Could you draw the axle that fixes two rubber pads to the end of a rover's leg? It doesn't turn.

The leg is 2 mm aluminium with a reamed 4 mm hole; its mid-plane is the datum. A pad sits against each side, 14 mm in diameter and 9 mm wide, with a 2.8 mm bore. From 6.2 mm beyond the leg's face the bore widens to 4.2 mm, which forms a shoulder to hold the pad by. Next to the leg the bore has a wide lead-in, 6.8 mm at its mouth, which narrows to the bore over 1.5 mm. The pads are pushed on by hand and must stay on in sand; worn ones are pulled off and replaced.

The foot carries 6.1 N, at worst all on the outer edge of one pad. Nothing hard may stick out beyond the pads. 120 a year.

The axle is pressed in from one side, so everything ahead of its seat must pass a 4 mm hole. The seat is 4.05 mm across and 2 mm long, for 0.05 mm of interference. The barb ahead of it is 3.9 mm, and a short lead widens from 3.9 mm to the seat. A 5 mm collar on the other side stops it at the right depth and hides in the pad's lead-in.

Between seat and barbs the neck is 3.1 mm, so the 2.8 mm rubber bore grips it. Each barb slopes outward for pushing on and has a square shoulder 6.5 mm from the leg's face, 0.3 mm beyond the pad's own. At 18 mm overall, the ends lie 1 mm inside the pads.

With 6.1 N on a pad's outer edge, 9 mm out, the neck sees 19 MPa, so 6061-T6 is ample. It is turned, necked and parted off in one set-up.

The model, in CadQuery:

```python
"""Foot axle. Pressed into the leg up to its collar; a barb at each end keeps a pad on"""

import cadquery as cq

LEG_T = 2
AXLE_SEAT = 4.05
AXLE_NECK = 3.1
AXLE_L = 18
AXLE_COLLAR_D, AXLE_COLLAR_T, AXLE_LEAD = 5, 0.6, 0.5
BARB_D, BARB_L, BARB_RAMP = 3.9, 1.5, 1

end, seat, neck = AXLE_L / 2, LEG_T / 2, AXLE_NECK / 2
barb = [(neck, end - BARB_L), (BARB_D / 2, end - BARB_L), (BARB_D / 2, end - BARB_RAMP), (neck, end), (0, end)]
middle = [
    (neck, -seat - AXLE_LEAD), (BARB_D / 2, -seat - AXLE_LEAD), (AXLE_SEAT / 2, -seat), (AXLE_SEAT / 2, seat),
    (AXLE_COLLAR_D / 2, seat), (AXLE_COLLAR_D / 2, seat + AXLE_COLLAR_T), (neck, seat + AXLE_COLLAR_T),
]
axle = (
    cq.Workplane("XZ")
    .polyline([*[(r, -z) for r, z in reversed(barb)], *middle, *barb])
    .close()
    .revolve(360, (0, 0, 0), (0, 1, 0))
)

result = axle
```
